Design the horizontal member that joins two corner posts along the long side of a transformer case. Two go at the roof and two at the floor; one part number for all four would save us stock.

Take the middle of its outer face as datum. The posts' cut ends stand at ±838 mm and leave an opening 102.5 mm high. Corner plates or brackets behind it take M12 carriage bolts at ±660 and ±749 mm, at mid-height. At the roof, three cross bearers bolt on with M12 at -438, 108 and 516 mm, seen from the front. The rear member must match them from its own side.

The roof, or at the floor a cable plate, lies on top and is held by M6 screws at ±250 and ±750 mm, 34 mm behind the outer face. There is no access for a spanner below those screws.

The roof and bearers put about 230 N on each top member. At the floor, a 7.5 kN jack load passes through the bolted corners. Indoors, in an IP20 case whose open bottom is closed by the floor. 400 a year.

A folded channel gives a flat face for the posts' plane and a ledge for the sheet above. It is 3 mm S355, laser cut, bent and powder coated, 102 mm high and 1674 mm long, which leaves 1 mm to each post.

The flanges are 48 mm deep. The screw line is 34 mm in, and an 11 mm clinch nut there still has 8.5 mm to the edge. Clinch nuts hold the M6 screws without a spanner.

The bearer holes are not symmetrical, so the rear rail has to be turned over to face the front one. For that reason both flanges carry the four clinch-nut holes, and nuts are pressed only into the flange that ends up on top. The same rail then serves at the floor, where the three bearer holes take no bolts. Left open there, they would miss IP20: it must keep out a 12.5 mm ball, and they are 0.5 mm wider. So a nylon plug for a 13 mm hole in 3 mm sheet is pushed into each from outside, after coating. Its head is at least 20 mm across, to cover the corners of the hole, which lie 18.4 mm apart. The parts list takes six plugs for each case, three to a floor rail. All M12 holes are 13 mm square, to hold the necks of the carriage bolts while the nuts are tightened from inside.

CAD program (FreeCAD, mm):

```python
"""Long rail. Serves at the top and, turned over, at the base, where push-in plugs close the three holes for the roof bearers."""

import FreeCAD as App
import Part
from FreeCAD import Vector

LENGTH = 1778
FRAME_T = 3
POST_STUB = 51
RAIL_H, RAIL_GAP = 102, 1
RAIL_FLANGE = 48
RAIL_BOLTS_IN = (140, 229)
BEARER_XS = (-438, 108, 516)
FLANGE_SCREW_IN = 34
LONG_FLANGE_SCREWS = (-750, -250, 250, 750)
CARRIAGE = {8: (20, 4.5, 8.5, 3), 12: (30, 7, 13, 4)}  # head, its height, square hole, and the short neck of ISO 8678
CLINCH_HOLE = 8.7
RAIL_IN = POST_STUB + RAIL_GAP
BOTH = (-1, 1)


def rounded_bar(length, width, bottom, top, radius):
    """A bar along x, centred on it, with its two long top edges rounded."""
    bar = Part.makeBox(length, width, top - bottom, Vector(-length / 2, -width / 2, bottom))
    edges = [e for e in bar.Edges
             if abs(e.CenterOfMass.x) < 0.001 and abs(e.CenterOfMass.z - top) < 0.001]
    return bar.makeFillet(radius, edges)


def channel(length, width, deep, thickness, radius):
    """A folded channel along x: its back under the xy plane, its flanges toward -z."""
    outside = rounded_bar(length, width, -deep, 0, radius + thickness)
    inside = rounded_bar(length + 2, width - 2 * thickness, -deep - 1, -thickness, radius)
    return outside.cut(inside)


def corner_bolts(span):
    return [s * (span / 2 - inset) for s in BOTH for inset in RAIL_BOLTS_IN]


span = LENGTH
bolts = BEARER_XS
screws = LONG_FLANGE_SCREWS

rail = channel(span - 2 * RAIL_IN, RAIL_H, RAIL_FLANGE, FRAME_T, FRAME_T)

size = CARRIAGE[12][2]
holes = [Part.makeBox(size, size, 3 * FRAME_T, Vector(x - size / 2, -size / 2, -2 * FRAME_T))
         for x in (*corner_bolts(span), *bolts)]
holes += [Part.makeCylinder(CLINCH_HOLE / 2, 2 * RAIL_H, Vector(x, -RAIL_H, -FLANGE_SCREW_IN), Vector(0, 1, 0))
          for x in screws]

result = rail.cut(holes)
Part.show(result)
```
